- A camera looks down through a glass window at codes on the floor. This part keeps lamp glare and dust out of the space between lens and glass.
- Datum: top of the glass, on the lens's axis.
- Lens barrel: 14 in diameter, its front at z = 20.6, free for 16 above that.
- Lamp board: a plate with a 35 mm hole, from z = 5 to 6.6, with its lamps underneath. They shine down through the glass inside a 48 mm circle.
- The view must stay open over at least 28 mm at the glass.
- The camera is lowered into place from above with this part already on it.
- Shaking from floor joints; 5 to 40 °C. 600 a year.

Glass and lens must be bridged without a hard stop between them, so the hood is soft: black EPDM, moulded in one piece. It needs no fastener.

The upper 8 mm is a sleeve of 13.2 mm bore on the 14 mm barrel. The 0.8 mm of stretch holds it, and a small chamfer helps it on. A moulded rubber bore of this size can stray by 0.4 mm: with a bore of 13.8 mm, some hoods would come out at up to 14.2 mm, sit loose and drop off the lens. 13.2 mm leaves 0.4 mm of stretch at worst.

Below the lens it widens as a cone to 30 mm inside at the glass, more than the 28 mm view. The wall is 2 mm, so the foot is 34 mm across. That is as large as it can usefully be, because the foot must pass the lamp board's 35 mm hole on its way down. Between the foot and the 48 mm circle a ring 7 mm wide stays free for the light.

The height under the lens is 20.6, so with the sleeve fully on, the foot would only just touch the glass, and a few tenths of error in the parts that carry the camera could leave a gap. The sleeve is therefore pushed on by only 7 of its 8 mm, with 9 mm of barrel left bare above it. The foot then meets the glass 1 mm early; as the camera goes down, the rubber gives and the sleeve slides up the barrel, and the gap stays closed.

The model, in CadQuery:

```python
"""Lens hood."""

import cadquery as cq

LEAD_IN = 0.5
PLATE_UNDER = 16
PLATE_T = 6
PLATE_TOP = PLATE_UNDER + PLATE_T
CAMERA_PLATE_T = 2
LENS_D = 14
LENS_L = 18
LAMP_GAP = 5
CAMERA_GAP = 30
HOOD_D, HOOD_WALL, HOOD_GRIP, HOOD_TIGHT = 34, 2, 8, 0.8  # a moulded bore can stray by 0.4, and must still grip
BOARD_T = 1.6
LAMP_Z = PLATE_TOP + LAMP_GAP
CAMERA_PLATE_Z = LAMP_Z + BOARD_T + CAMERA_GAP
LENS_Z = CAMERA_PLATE_Z + CAMERA_PLATE_T - LENS_L


def turned(*corners):
    """The section through corners of diameter and z, revolved about z."""
    return (
        cq.Workplane("XZ")
        .polyline([(d / 2, z) for d, z in corners])
        .close()
        .revolve(360, (0, 0, 0), (0, 1, 0))
    )


neck, grip = LENS_Z - PLATE_TOP, LENS_D - HOOD_TIGHT

result = turned((HOOD_D - 2 * HOOD_WALL, 0), (HOOD_D, 0), (grip + 2 * HOOD_WALL, neck), (grip + 2 * HOOD_WALL, neck + HOOD_GRIP),
                (grip + 2 * LEAD_IN, neck + HOOD_GRIP), (grip, neck + HOOD_GRIP - LEAD_IN), (grip, neck))
```
